- Keeps a wound clock spring from turning its arbor back.
- Datum: the arbor's axis, seen from the front; the arbor unwinds clockwise. The pawl turns on a 3.95 mm shoulder, 1.7 mm long, 11 mm to the left and 8.5 mm below. The shoulder's head is 7 mm across.
- The ratchet has 20 teeth, 8 mm in radius and 6.8 mm at the root, and is 1.5 mm thick. A steep flank stands straight below the axis when the pawl holds.
- A 0.5 mm spring wire pushes up with 0.4 N, about 9 mm to the right of the pivot and 1.5 mm below it.
- Worst load: a hand turns the key the wrong way, 1.42 N m with the spring's own pull.
- 100 a year.

At about 7.4 mm from the axis, 1.42 N m is 190 N on one tooth. The flank pushes to the left, towards the pivot, along a line about 1 mm above it. So the load itself swings the tip into the ratchet, and the light spring only has to bring it there.

The neck is the weak place, 1.75 mm high and 1.5 mm thick. The push runs about 1 mm off its middle, and gives 72 MPa direct and some 245 MPa in bending. Soft C45 would have little left, so the pawl is hardened.

A flat profile suits laser cutting from 1.5 mm sheet, which turns freely on the 1.7 mm shoulder. The ring is 7 mm across like the head above it, with 1.5 mm of wall round a 4 mm bore, ground after hardening. A small heel reaches down to the spring wire.

CAD program (CadQuery, mm):

```python
"""Pawl, seen from the front; its origin is its own pivot, not the arbor's axis."""

import cadquery as cq

SHEET = 1.5
RATCHET_ROOT = 6.8
PAWL_AT, PAWL_HEEL = (-11, -8.5), (9, -1.5)  # from the arbor's axis; the heel from the pawl's pivot
STUD_D = 4
STUD_HEAD = 7

tip = (-PAWL_AT[0] - 0.05, -PAWL_AT[1] - RATCHET_ROOT - 0.12)
arm = (
    cq.Workplane("XY")
    .polyline([
        (0, -2.6),
        (PAWL_HEEL[0] - 2, PAWL_HEEL[1] + 0.3),
        PAWL_HEEL,
        (tip[0], -0.6),
        tip,
        (tip[0] - 2.2, tip[1] - 1.1),
        (6, 0.6),
        (0, 2.2),
    ])
    .close()
    .extrude(SHEET)
)
pawl = (
    cq.Workplane("XY")
    .circle(STUD_HEAD / 2)
    .extrude(SHEET)
    .union(arm)
    .faces(">Z")
    .workplane(origin=(0, 0, 0))
    .hole(STUD_D)
)

result = pawl
```
